A padded cloth sleeve covers a robot's shoulder. Its inner end needs something round to sit on, so that it neither sags onto the mechanism nor gets caught in it.

- The ring sits on a plain aluminium shaft, 38 mm across, which turns with the sleeve. 40 mm of the shaft's length is free, shared with a cable tie.
- The sleeve's inside is to be held at 100 mm diameter; its hem is gripped by tape.
- A lead 5 mm thick lies along the shaft, touching it, and must pass without being squeezed.
- The ring goes on over the shaft's open end and carries only the cloth.
- It must give way if a hand presses on it.
- Used indoors under stage light; white, in case it shows.
- Quantity: two a year.

Carrying cloth takes almost no strength, and the ring must yield to a hand, so foam suits it. It is cut flat on the laser, which needs no tool for two pieces.

The disc is 100 mm across, the size the sleeve asks for, and 10 mm thick. That gives the hem a band to lie on and uses a quarter of the free shaft. The 38 mm hole matches the shaft, and a spot of contact adhesive stops the ring from wandering.

The lead's centre lies 19 + 2.5 = 21.5 mm from the axis. A slot 10 mm wide runs out from the hole to 26.5 mm, twice the lead's width, so the lead can shift a little as the arm moves. Outside the slot 23.5 mm of foam remains, so the rim stays round under the cloth.

CAD program (CadQuery, mm):

```python
"""Hub ring."""

import cadquery as cq

HUB_D = 38
LEAD_D = 5
RING_T, HUB_RING_R = 10, 50
ON_HUB = (HUB_D + LEAD_D) / 2
radius = HUB_RING_R
lead = ON_HUB
x = 0

result = (
    cq.Workplane("XY")
    .circle(radius)
    .circle(HUB_D / 2)
    .extrude(RING_T)
    .pushPoints([(x, -lead / 2)])
    .slot2D(lead + 2 * LEAD_D, 2 * LEAD_D, 90)
    .cutThruAll()
)
```
